Needed: 4,000,000 springs a year, each pressing one pushed-in wire of 0.25 to 4 mm² against copper in a terminal block.

Datum in mm: x = 0 inner wall of the copper collar, z = 0 underside of its bar.

- The collar is 2.75 wide. Its inner wall is upright and reaches z = −1.6. The outer wall crosses z = 0 at x = 4.9 and leans inward 15° going down, to z = −3. The bar above is 0.75 thick.
- The wire comes down along the outer wall and must enter without a tool.
- A 3.5 × 0.5 blade coming down at x = 1.3 must open the clamp by 2.75.
- A fixed boss, x −2 to 0.55, top at z = 6.05, carries the spring; its tail runs down to about x = 0.6, z = 1.5.
- Room: x from −2.7, z up to 6.75, 4.6 across.
- A 2.5 mm² wire must hold against 50 N, a 4 mm² wire against 60 N; up to 105 °C.

The spring has to push on both collar walls at once, so it is a loop: a fixed leg on the inner wall, a bend of 194° round the boss, and a clamping leg slanting down to the outer wall. A wire slides down the slant and pushes it aside. When pulled, it drags the edge tighter.

Opening 2.75 mm in so little room strains the strip hard. It is therefore 301 in its hardest temper, only 0.28 mm thick but 4.1 mm wide for force, with inside bend radii of at least 1.15 mm, about four thicknesses.

The ends narrow to enter the collar: 2.2 mm on the fixed leg and 2.6 mm at the edge, whose corners are chamfered 0.3 mm. A hump in the clamping leg lies under the blade, which wedges the leg inward.

It is stamped, formed and stress relieved, but not tumbled, because the cut edge must bite. The shape is the fitted one; free, the main bend stands 5° more open for preload.

CAD program (FreeCAD, mm):

```python
"""Clamp spring.

The origin is the middle of the fixed leg's tip, at x = 0.14, z = -1.45 from the brief's datum.
CLAMP_WINDOW alone counts x from the middle of the block.
"""

import math

import FreeCAD as App
import Part
from FreeCAD import Vector

CLAMP_WINDOW = (7.4, 12.3, 2.75, 0.3)
LEAF_T, KNEE_R = 0.28, 1.15  # 301 in its hardest temper, EN 10151 1.4310 +C1900, stress relieved
CLAMP_W = 4.1
EDGE_W = CLAMP_WINDOW[2] - 0.15
CLAMP_RUNS = [(2.2, 1.55, 42, KNEE_R), (2.2, 1.6, 0, 0), (CLAMP_W, 2.05, -194, 1.45), (CLAMP_W, 0.65, 26, 3),
              (CLAMP_W, 0.4, -50, KNEE_R), (CLAMP_W, 0.45, 0, 0), (EDGE_W, 0, 39, KNEE_R), (EDGE_W, 2.97, 0, 0)]
CLAMP_HEADING = 84  # only the fixed leg's tip bears on the collar's inner wall, so that this leg flexes too
EDGE_CHAMFER = 0.3  # clears the collar's corners


def leaf(runs, heading):
    """Spring strip bent in the XZ plane, starting from the origin."""
    axis = Vector(0, -1, 0)  # positive angles turn from +X towards +Z
    at = Vector(0, 0, 0)
    way = Vector(math.cos(math.radians(heading)), 0, math.sin(math.radians(heading)))
    strips = []
    for width, length, angle, radius in runs:
        left = axis.cross(way)
        half = left * (LEAF_T / 2)
        wires = []
        if length:
            end = at + way * length
            wires.append(Part.makePolygon([at - half, end - half, end + half, at + half, at - half]))
            at = end
        if angle:
            centre = at + left * math.copysign(radius + LEAF_T / 2, angle)
            turns = [App.Rotation(axis, a) for a in (0, angle / 2, angle)]
            right_side = [centre + t.multVec(at - half - centre) for t in turns]
            left_side = [centre + t.multVec(at + half - centre) for t in turns]
            wires.append(Part.Wire([
                Part.Arc(*right_side).toShape(),
                Part.LineSegment(right_side[2], left_side[2]).toShape(),
                Part.Arc(*left_side).toShape(),
                Part.LineSegment(left_side[0], right_side[0]).toShape(),
            ]))
            at = centre + turns[2].multVec(at - centre)
            way = turns[2].multVec(way)
        for wire in wires:
            strip = Part.Face(wire).extrude(Vector(0, width, 0))
            strips.append(strip.translated(Vector(0, -width / 2, 0)))
    return strips[0].multiFuse(strips[1:]).removeSplitter()


spring = leaf(CLAMP_RUNS, CLAMP_HEADING)
tip = max(spring.Faces, key=lambda f: f.CenterOfMass.x)
spring = spring.makeChamfer(EDGE_CHAMFER, sorted(tip.Edges, key=lambda e: e.Length)[:2])

result = spring
Part.show(result)
```
